Design the neck of a six-string guitar. Datum: centreline, heel end, glue face; (x, y) runs to treble and head.

- Fingerboard: 6 mm thick, 56 wide at y 0, 42 at the nut (476.5), ending at 486; heel corners of radius 5.5. Two 3 mm pins at (14, 38.5) and (-12, 423.5) enter 3.3.
- Body: the pocket follows the fingerboard's outline, floor 19 below datum, mouth at 80.5. Four 4 mm wood screws at x ±14, y 19.5 and 62.5 enter 12.5.
- Truss unit: 7 wide, 11 deep, y 15.5 to 455.5; welded 20 mm end blocks; 15 mm wheel at y 1 to 6.5, axis 7.5 down, 5 mm rod.
- Six tuners: 10 mm holes, 17 mm cases, keys 19 wide, a 2 mm screw 11 inboard, 3 heelward.
- String guides: 2.2 mm screws at (0, 534) and (13.5, 542).

Strings are 7 apart at the nut, 7 above datum, and pull 380 N. 4,000 a year.

The neck is maple, stiff and hard enough to hold wood screws directly. A router cuts it from both sides.

Heel and headstock share one back plane, 19 mm below the glue face, so the neck lies flat and comes from a thin board. The headstock's face is 5 mm down, which leaves it 14 mm thick. Tilting its 175 mm by 10° would need a blank about 25 mm deeper.

Tuners stand 23.5 mm apart, which leaves about 4.5 mm between keys. Their row slants 17.5°, so each post steps 7.07 mm sideways. That matches the 7 mm string spacing, and the strings run almost straight.

The back is half an ellipse. With the fingerboard it is 21 mm deep at fret 1 and 22.5 mm at fret 12, and it flares into heel and headstock. The truss channel is 7.2 × 11.2 mm and leaves 3.5 mm of maple behind it near the nut. It widens to 13 mm beside the end blocks to clear the weld beads.

CAD program (FreeCAD, mm):

```python
"""Neck.

Drawn in the guitar's frame, with y from the saddle line and z from the body's face:
the brief's datum lies at y 171.5, z 3.
"""

from math import asin, cos, radians, sin

import FreeCAD as App
import Part
from FreeCAD import Vector

SCALE = 648
NUT_W = 42
HEEL_Y, HEEL_W, HEEL_R, BOARD_END = 171.5, 56, 5.5, 657.5
GLUE_Z = 3
BOARD_T = 6
INDEX_PINS = [(14, 210), (-12, 595)]
PIN_D = 3
PIN_DEPTH = 3.3
NOTCH_W, NOTCH_L, NOTCH_R, NOTCH_DEPTH = 20.5, 7.5, 3.5, 16
BODY_T = 45
POCKET_DEPTH = 16
WOOD_PLAY = 0.1
HEAD_Z, SCOOP_L = -2, 17.5
HEAD_TREBLE = [(25, 665.5), (33, 674), (44, 682.5)]
HEAD_SWEEP = [(41, 700), (37, 726), (35.5, 757.5), (36.5, 779.5), (40, 791), (46, 797)]
HEAD_SCROLL = [(50.5, 811), (43, 827), (28, 832.5), (14, 828), (6, 817), (2.5, 804)]
HEAD_BASS = [(-40, 675.5), (-29.5, 667)]
NECK_DEPTHS = {1: 21, 12: 22.5}  # at these frets, with the fingerboard
HEEL_FLARE, HEAD_FLARE = (305, 250, 20, 12), (632, 680, 50, 12)  # from y, to y, wider by, deeper by
NECK_SCREWS = [(x, y) for y in (191, 234) for x in (-14, 14)]
TRUSS_D = 5
TRUSS_W = 7
BAR_T = 4
TRUSS_FROM = 187
TRUSS_TO = 627
TRUSS_BLOCK_L = 20
TRUSS_DEPTH = BAR_T + TRUSS_W + 2 * WOOD_PLAY
WELD_ROOM_W, WELD_ROOM_DEPTH = 13, BAR_T + 3.5
TUNER_AT = (-21.5, 683.5)
TUNER_PITCH = 23.5
TUNER_ANGLE = 17.5
TUNER_HOLE = 10  # the standard hole for sealed tuners
TUNER_LUG = (11, -3)
GUIDES = [(0, 705.5), (13.5, 713.5)]
NECK_SCREW = (4.4, 8, 2.8)
TUNER_PILOT = 1.4
GUIDE_PILOT = 1.6
TUNER_PILOT_DEPTH = 9.5
GUIDE_DEPTH = 11
NECK_PILOT_DEPTH = 14


def fret_y(n):
    return SCALE * 2 ** (-n / 12)


def half_width(y):
    return (NUT_W + (HEEL_W - NUT_W) * (SCALE - y) / (SCALE - HEEL_Y)) / 2


TUNERS = [
    App.Placement(Vector(*TUNER_AT, HEAD_Z), App.Rotation(Vector(0, 0, 1), -TUNER_ANGLE))
    * App.Placement(Vector(0, i * TUNER_PITCH, 0), App.Rotation())
    for i in range(6)
]


def upright_edges(shape):
    return [e for e in shape.Edges if abs(e.tangentAt(e.FirstParameter).z) > 0.99]


def board_blank(depth):
    points = glue_points(
        *[(s * half_width(y), y) for s, y in ((-1, HEEL_Y), (1, HEEL_Y), (1, BOARD_END), (-1, BOARD_END))]
    )
    blank = Part.Face(Part.makePolygon(points + points[:1])).extrude(Vector(0, 0, -depth))
    corners = [e for e in upright_edges(blank) if e.CenterOfMass.y < HEEL_Y + 1]
    return blank.makeFillet(HEEL_R, corners)


def wheel_notch():
    return patch(-NOTCH_W / 2, NOTCH_W / 2, HEEL_Y - NOTCH_L, HEEL_Y + NOTCH_L, NOTCH_R, NOTCH_DEPTH)


def slot_between(y0, y1, width, depth):
    r = width / 2
    a, b, top, c, d, bottom = glue_points((r, y0), (r, y1), (0, y1 + r), (-r, y1), (-r, y0), (0, y0 - r))
    outline = Part.Wire([
        Part.makeLine(a, b),
        Part.Arc(b, top, c).toShape(),
        Part.makeLine(c, d),
        Part.Arc(d, bottom, a).toShape(),
    ])
    return Part.Face(outline).extrude(Vector(0, 0, -depth))


def patch(x0, x1, y0, y1, radius, depth):
    box = Part.makeBox(x1 - x0, y1 - y0, depth, Vector(x0, y0, GLUE_Z - depth))
    return box.makeFillet(radius, upright_edges(box))


def drill(points, z, d, depth):
    """Flat-bottomed holes that start at height z; a negative depth goes down."""
    base = min(z, z + depth)
    return [Part.makeCylinder(d / 2, abs(depth), Vector(x, y, base)) for x, y in points]


def glue_points(*points):
    return [Vector(x, y, GLUE_Z) for x, y in points]


def spline(points):
    curve = Part.BSplineCurve()
    curve.interpolate(points)
    return curve.toShape()


def clamped_spline(points, start, end):
    """A cubic spline by chord length, with the given derivatives at its ends."""
    steps = [(q - p).Length for p, q in zip(points, points[1:])]
    slopes = [start] + [Vector(0, 0, 0) for _ in points[2:]] + [end]
    for _ in range(80):  # settles on the slopes that keep the curvature continuous
        for i in range(1, len(points) - 1):
            h0, h1 = steps[i - 1], steps[i]
            chords = (points[i] - points[i - 1]) * (3 * h1 / h0) + (points[i + 1] - points[i]) * (3 * h0 / h1)
            slopes[i] = (chords - slopes[i - 1] * h1 - slopes[i + 1] * h0) * (0.5 / (h0 + h1))
    poles, knots = [points[0]], [0.0]
    for i, h in enumerate(steps):
        poles += [points[i] + slopes[i] * (h / 3), points[i + 1] - slopes[i + 1] * (h / 3)]
        knots.append(knots[-1] + h)
    poles.append(points[-1])
    mults = [4] + [2] * (len(points) - 2) + [4]
    curve = Part.BSplineCurve()
    curve.buildFromPolesMultsKnots(poles, mults, knots, False, 3)
    return curve.toShape()


def round_corner(before, after, radius):
    """Two edges of a counterclockwise outline, trimmed to an arc that touches both."""
    up = Vector(0, 0, 1)
    corner = after.valueAt(after.FirstParameter)
    a, b = before.LastParameter, after.FirstParameter  # where the arc touches
    for _ in range(40):
        dir_a, dir_b = before.tangentAt(a), after.tangentAt(b)
        center = before.valueAt(a) + up.cross(dir_a) * radius
        gap = after.valueAt(b) + up.cross(dir_b) * radius - center
        turn = dir_a.cross(dir_b).z
        a += gap.cross(dir_b).z / turn / before.derivative1At(a).Length
        b += gap.cross(dir_a).z / turn / after.derivative1At(b).Length
    center = before.valueAt(a) + up.cross(before.tangentAt(a)) * radius
    middle = center + (corner - center).normalize() * radius
    return [
        before.Curve.toShape(before.FirstParameter, a),
        Part.Arc(before.valueAt(a), middle, after.valueAt(b)).toShape(),
        after.Curve.toShape(b, after.LastParameter),
    ]


def neck_blank(depth):
    end = half_width(BOARD_END)
    row = (-sin(radians(TUNER_ANGLE)), -cos(radians(TUNER_ANGLE)))
    treble = spline(glue_points((end, BOARD_END), *HEAD_TREBLE))
    sweep = spline(glue_points(HEAD_TREBLE[-1], *HEAD_SWEEP))
    scroll = clamped_spline(
        glue_points(HEAD_SWEEP[-1], *HEAD_SCROLL), Vector(0.7, 0.7, 0), Vector(*row, 0)
    )
    side = Part.makeLine(*glue_points(HEAD_SCROLL[-1], HEAD_BASS[0]))
    bass = spline(glue_points(*HEAD_BASS, (-end, BOARD_END)))
    base = Part.makeLine(*glue_points((-end, BOARD_END), (end, BOARD_END)))
    outline = Part.Wire([*round_corner(treble, sweep, 2), scroll, *round_corner(side, bass, 2), base])
    head = Part.Face(outline).extrude(Vector(0, 0, -depth))
    return head.fuse(board_blank(depth)).removeSplitter()


def neck_axes(y):
    """The neck's back is half an ellipse, which flares out into the heel and the headstock."""
    (y0, d0), (y1, d1) = [(fret_y(n), d) for n, d in NECK_DEPTHS.items()]
    start, end, wider, deeper = HEEL_FLARE if y < y1 else HEAD_FLARE
    flare = max(0, (y - start) / (end - start)) ** 2
    return half_width(y) + 0.2 + wider * flare, d0 + (d1 - d0) * (y - y0) / (y1 - y0) - BOARD_T + deeper * flare


def neck_section(y):
    across, deep = neck_axes(y)
    ellipse = Part.Ellipse(Vector(across, y, GLUE_Z), Vector(0, y, GLUE_Z + deep), Vector(0, y, GLUE_Z))
    return Part.Wire([ellipse.toShape()])


def loft(sections):
    return Part.makeLoft(sections, True, False, False, 8)


def truss_channel():
    """Its round ends stop the end blocks' corners, with 0.4 of play at each end."""
    return slot_between(TRUSS_FROM + 0.4, TRUSS_TO - 0.4, TRUSS_W + 2 * WOOD_PLAY, TRUSS_DEPTH)


def weld_rooms():
    """Room for the beads that join the blocks to the bar."""
    return [
        patch(-WELD_ROOM_W / 2, WELD_ROOM_W / 2, y - 0.5, y + TRUSS_BLOCK_L + 0.5, 3, WELD_ROOM_DEPTH)
        for y in (TRUSS_FROM, TRUSS_TO - TRUSS_BLOCK_L)
    ]


def rod_way():
    return slot_between(HEEL_Y, TRUSS_FROM, TRUSS_D + 0.5, TRUSS_DEPTH)


def tuner_holes():
    return [(t.Base.x, t.Base.y) for t in TUNERS]


def tuner_screws():
    lugs = [t.multVec(Vector(*TUNER_LUG, 0)) for t in TUNERS]
    return [(p.x, p.y) for p in lugs]


back = loft([neck_section(HEEL_FLARE[0]), neck_section(HEAD_FLARE[0])])
for y0, y1, *_ in (HEEL_FLARE, HEAD_FLARE):
    flare = loft([neck_section(y0 + (y1 - y0) * k / 8) for k in range(9)])
    block = Part.makeBox(200, 200, 100, Vector(-100, y1 if y1 > y0 else y1 - 200, -50))
    back = back.fuse(flare).fuse(block)

rise = GLUE_Z - HEAD_Z
scoop_r = (SCOOP_L**2 + rise**2) / (2 * rise)
half_turn = asin(SCOOP_L / scoop_r) / 2
scoop_start = Vector(-60, BOARD_END + SCOOP_L, HEAD_Z)
scoop_middle = scoop_start + Vector(0, -scoop_r * sin(half_turn), scoop_r * (1 - cos(half_turn)))
scoop_end = Vector(-60, BOARD_END, GLUE_Z)
far_low, far_high = Vector(-60, 900, HEAD_Z), Vector(-60, 900, GLUE_Z)
scoop = Part.Face(Part.Wire([
    Part.makeLine(far_low, scoop_start),
    Part.Arc(scoop_start, scoop_middle, scoop_end).toShape(),
    Part.makeLine(scoop_end, far_high),
    Part.makeLine(far_high, far_low),
])).extrude(Vector(120, 0, 0))

neck = neck_blank(GLUE_Z + POCKET_DEPTH).common(back).cut(scoop)
for rout in (truss_channel(), rod_way(), wheel_notch(), *weld_rooms()):
    neck = neck.cut(rout)
for hole in (
    *drill(INDEX_PINS, GLUE_Z, PIN_D, -PIN_DEPTH),
    *drill(tuner_holes(), HEAD_Z, TUNER_HOLE, -BODY_T),
    *drill(GUIDES, HEAD_Z, GUIDE_PILOT, -GUIDE_DEPTH),
    *drill(tuner_screws(), -POCKET_DEPTH, TUNER_PILOT, TUNER_PILOT_DEPTH),
    *drill(NECK_SCREWS, -POCKET_DEPTH, NECK_SCREW[2], NECK_PILOT_DEPTH),
):
    neck = neck.cut(hole)

result = neck.removeSplitter()
Part.show(result)
```
